Two parallel arms lift the head of a roll manipulator; this is the beam of the upper one, which does the lifting.

Measured from the rear pivot's axis:
- Round steel bosses, 102.2 mm outside, lie across both ends, with level axes 1,200 mm apart. The beam joins them for good.
- At the front it moves between two plates 176 mm apart.
- Two tail plates lie along its sides as far as 260 mm forward; a cylinder pulls on them behind the pivot.
- Three hose clips, each on an M5 screw, sit on the left side at 380, 630 and 880 mm.
- Loads: 4.4 kN down at the front axis, up to 25 kN of pull along the arm, and 4 kN m of twist when the roll is held out to the side.
- Painted, indoors. 40 a year.

Twist decides the section. An open channel would wring, so the beam is a closed box, 150 wide, 100 high, with a 5 mm wall. The twist alone gives 4,000,000 / (2 x 145 x 95 x 5) = 29 MPa of shear. Bending at the rear boss is 4.4 kN x 1.18 m = 5.2 kN m, about 67 MPa, and the pull adds 11. S355 carries that with room for the welds. At 150 mm wide it clears the front plates by 13 mm at each side.

A stock section needs only sawing, notching and three threads, which suits 40 a year. Each end is scooped to 102.45 mm, so the side walls fit round the boss. The top and bottom walls stop 24.5 mm from the axis, where their inner edges just meet it; outside that edge a groove stays open for the weld.

The clip holes are tapped straight into the 5 mm wall, enough for a light hose.

The model, in CadQuery:

```python
"""Upper arm."""

from math import sqrt
import cadquery as cq

PLAY = 0.05  # the scoop is this much smaller than BOSS_HOLE, the tail plates' hole for the boss
ARM_L = 1200
ARM_H = 100
UPPER_W = 150
UPPER_WALL = 5
BOSS_HOLE = 102.5
SADDLE_D = BOSS_HOLE - PLAY
CLIP_AT = (380, 630, 880)


def box_section(w, h, wall, start, length):
    plane = cq.Workplane("YZ", origin=(start, 0, 0))
    outer = plane.rect(w, h).extrude(length).edges("|X").fillet(2 * wall)
    inner = (
        cq.Workplane("YZ", origin=(start, 0, 0))
        .rect(w - 2 * wall, h - 2 * wall)
        .extrude(length)
        .edges("|X")
        .fillet(wall)
    )
    return outer.cut(inner)


def arm_end(wall):
    """From a pivot to where the box is sawn: its top and bottom walls just meet the boss."""
    return sqrt((SADDLE_D / 2) ** 2 - (ARM_H / 2 - wall) ** 2)


width = UPPER_W
wall = UPPER_WALL
clips = CLIP_AT

box = box_section(width, ARM_H, wall, arm_end(wall), ARM_L - 2 * arm_end(wall))

saddles = (
    cq.Workplane("XZ")
    .pushPoints([(0, 0), (ARM_L, 0)])
    .circle(SADDLE_D / 2)
    .extrude(width, both=True)
)

clip_holes = (
    cq.Workplane("XZ", origin=(0, width / 2, 0))
    .pushPoints([(x, 0) for x in clips])
    .circle(2.5)
    .extrude(wall)
)

result = box.cut(saddles).cut(clip_holes)
```
